A router's gantry beam stands on two welded steel uprights, and each upright needs two inner stiffeners against sideways sway. A stiffener stands on a level floor and reaches the underside of a cap 365 mm higher; across, it fills the 100 mm from the upright's inner face to its outer cheek plate. When the head runs into an end buffer, up to 3.6 kN pushes each upright sideways, 788 mm above the floor. A sheet cover is also screwed to one of the two stiffeners, at 165 and 300 mm above the floor and 20 mm from the inner face, with M5 screws. We build 40 machines a year, so 160 pieces.

Sway bends the upright across its 100 mm depth, so the stiffener is a flat plate standing edgewise to that force. It is cut to 365 x 100, and is welded at its foot, to the cap and along the cheek.

The thickness is 10 mm S235. If the two ribs took the whole moment without help from the cheek, the stress at the floor would be 3,600 x 788 / (2 x 10 x 100² / 6) = 85 MPa. That is well below the steel's yield of 235, and for a machine tool stiffness matters more than strength.

Laser cutting gives the outline and marks the centres of the two holes. They are then drilled 4.2 mm, because a laser doesn't cut so narrow a hole in 10 mm plate cleanly enough for a thread. The holes are tapped M5 straight through, and 10 mm is ample thread for a sheet cover. Both ribs get the threads although only one carries the cover, so there is one part to cut and no way to weld in the wrong one.

The part in build123d (millimetres):

```python
"""Upright rib. y runs upward, with the floor at y = 60; z runs outward from the upright's inner face at z = 0."""

from build123d import *

UPRIGHT_W, UPRIGHT_TOP = 100, 450
FLOOR_V = 60
WEB_T = 10
UPRIGHT_CAP = (330, UPRIGHT_W, 25)
RIB_H = UPRIGHT_TOP - UPRIGHT_CAP[2] - FLOOR_V
HOUSING_SCREWS_V = (225, 360)
LOW, HIGH = (Align.CENTER, Align.CENTER, Align.MIN), (Align.CENTER, Align.CENTER, Align.MAX)


def across(x):
    return Plane.YZ.offset(x)


def slab(x0, x1, y0, y1, z0, z1, mode=Mode.ADD):
    with Locations(((x0 + x1) / 2, (y0 + y1) / 2, (z0 + z1) / 2)):
        Box(x1 - x0, y1 - y0, z1 - z0, mode=mode)


def holes(face, spots, d, depth):
    """Holes into a face; a negative depth goes along its normal."""
    with Locations(face), Locations(*spots):
        Cylinder(d / 2, abs(depth), align=HIGH if depth > 0 else LOW, mode=Mode.SUBTRACT)


WALL_SCREWS = [(v, 20) for v in HOUSING_SCREWS_V]

with BuildPart() as rib:
    slab(-WEB_T / 2, WEB_T / 2, FLOOR_V, FLOOR_V + RIB_H, 0, UPRIGHT_W)
    holes(across(WEB_T / 2), WALL_SCREWS, 5, WEB_T)  # M5

result = rib.part
```
